For the electronics bay on a robot's deck we need a removable lid, 40 a year.

Heights count from the top of the bay's walls, positions from the bay's centre. The walls measure 378 × 344 mm outside and are 10 mm thick. A foam seal on them is squeezed to 2 mm. Shoulder screws, 5 mm in diameter with shoulders 5 mm long, stand at (±92, ±167) and (±184, −150, 0 and 150).

The lid carries an M20 vent, 143 mm behind the centre. The vent stands 12 mm above the lid and is held by a nut from below. The folded arm rests with its elbow right over the vent, 20 mm above the walls.

People lean on the lid with 300 N. It sees rain, sun and hosing.

Height decides the form. The vent needs 12 of the 20 mm under the elbow, so the lid's top may lie 8 mm above the walls at most. A flat 3 mm sheet on the 2 mm seal reaches 5 mm and leaves 3 mm of air over the vent. The same 3 mm also matches the 5 mm shoulders.

People lean on one spot. With 300 N in the middle of the 358 × 324 mm opening, the sheet sags 0.138 × 300 × 324² / (70,000 × 3³) = 2.3 mm. Under a palm 80 mm wide the stress is about 43 N/mm², and 5052-H32 yields at 190, so the sheet springs back. It needs no ribs or folded edges.

The lid measures 380 × 346 mm and so overhangs the walls by 1 mm all round, which hides small errors in the frame. Ten 5.5 mm holes clear the shoulders, and a 20.5 mm hole takes the vent.

It is 5052-H32, laser cut and painted.

The part in CadQuery (millimetres):

```python
"""Lid of the electronics bay. x is forward and z up; the bay's centre lies at x = -35, y = 0, and the top of its walls at z = 275."""

import cadquery as cq

CLEAR = {3: 3.4, 4: 4.5, 5: 5.5, 6: 6.6, 8: 9, 10: 11, 16: 16.5, 20: 20.5}
HULL_SIDE = 172
LID_UNDER = 277
LID_TOP = 280
HOOD_REAR, HOOD_FRONT, HOOD_WALL = -224, 154, 10
HOOD_X, HOOD_HALF = (HOOD_REAR + HOOD_FRONT) / 2, (HOOD_FRONT - HOOD_REAR) / 2
HOOD_SIDE_SCREWS = (-92, 92)
HOOD_END_SCREWS = (-150, 0, 150)
LID_VENT = [(-178, 0)]

LID_SCREWS = [
    (HOOD_X + u, s * (HULL_SIDE - HOOD_WALL / 2)) for s in (-1, 1) for u in HOOD_SIDE_SCREWS
] + [
    (HOOD_X + s * (HOOD_HALF - HOOD_WALL / 2), v) for s in (-1, 1) for v in HOOD_END_SCREWS
]

result = (
    cq.Workplane("XY", origin=(0, 0, LID_UNDER))
    .moveTo(HOOD_X, 0)
    .rect(2 * (HOOD_HALF + 1), 2 * (HULL_SIDE + 1))
    .extrude(LID_TOP - LID_UNDER)
    .edges("|Z")
    .fillet(4)
    .faces(">Z")
    .workplane(origin=(0, 0, LID_TOP))
    .pushPoints(LID_SCREWS)
    .hole(CLEAR[5])
    .faces(">Z")
    .workplane(origin=(0, 0, LID_TOP))
    .pushPoints(LID_VENT)
    .hole(CLEAR[20])
)
```
